Two of these lead the flux of a magnet up to a steel diaphragm in a headphone earpiece. Take two datums: the phenolic seat under the part, and the magnet's end face, against which it stands.

The magnet's face is 10 mm wide and reaches from 3.5 to 7.5 mm above the seat. The diaphragm lies 14.5 mm above the seat, and the gap to it must be 0.30 mm, within 0.04 together with the case. In that gap we want 0.19 T and a pull of about 0.29 N per part.

A coil of fine wire surrounds the part above the magnet, so a compact section saves wire. The seat is flat from 4 to 13.5 mm out from the magnet's face, where a higher pad begins. An M2.5 screw comes up through it at 8.5 mm and takes a nut 5 mm across flats. The air can be damp. 80,000 a year.

Pull and field fix the tip's area: A = 2μ0F/B² = 20 mm². With the magnet's 10 mm width, that makes the part 2 mm thick.

An L does the whole job in one piece, with a foot to bolt down and a blade past the magnet to the gap. It is pierced, bent and parted in a progressive die from DC01, a soft low-carbon steel that carries flux easily, then plated against rust.

The bend is 1.5 mm inside and 3.5 mm outside, so the blade is flat from exactly where the magnet starts, and the foot is flat before its seat begins. The foot is 13 mm long. Its 2.9 mm hole lies 3.5 mm clear of the bend and isn't pulled oval.

The blade stands 14.2 mm tall, 0.3 mm under the diaphragm. A bend can't hold that height closely enough, so the tip is ground with the foot clamped down, before plating.

CAD program (CadQuery, mm):

```python
"""Pole piece."""

import cadquery as cq

RIM = 15.5
AIR_GAP = 0.3  # within 0.04, as rim and pole seats are cut together; the magnet's pull of 0.6 N bows the diaphragm 0.05 into it
POLE_W, POLE_T, POLE_BEND_R, FOOT_L, FOOT_HOLE = 10, 2, 1.5, 13, 8.5
POLE_SEAT = 1
POLE_H = RIM - AIR_GAP - POLE_SEAT
SCREW_HOLE = 2.9

pole = (
    cq.Workplane("XZ")
    .polyline([(0, 0), (FOOT_L, 0), (FOOT_L, POLE_T), (POLE_T, POLE_T), (POLE_T, POLE_H), (0, POLE_H)])
    .close()
    .extrude(POLE_W / 2, both=True)
    .edges(cq.selectors.NearestToPointSelector((POLE_T, 0, POLE_T)))
    .fillet(POLE_BEND_R)
    .edges(cq.selectors.NearestToPointSelector((0, 0, 0)))
    .fillet(POLE_BEND_R + POLE_T)
    .copyWorkplane(cq.Workplane("XY", origin=(0, 0, POLE_T)))
    .pushPoints([(FOOT_HOLE, 0)])
    .hole(SCREW_HOLE)
)

result = pole
```
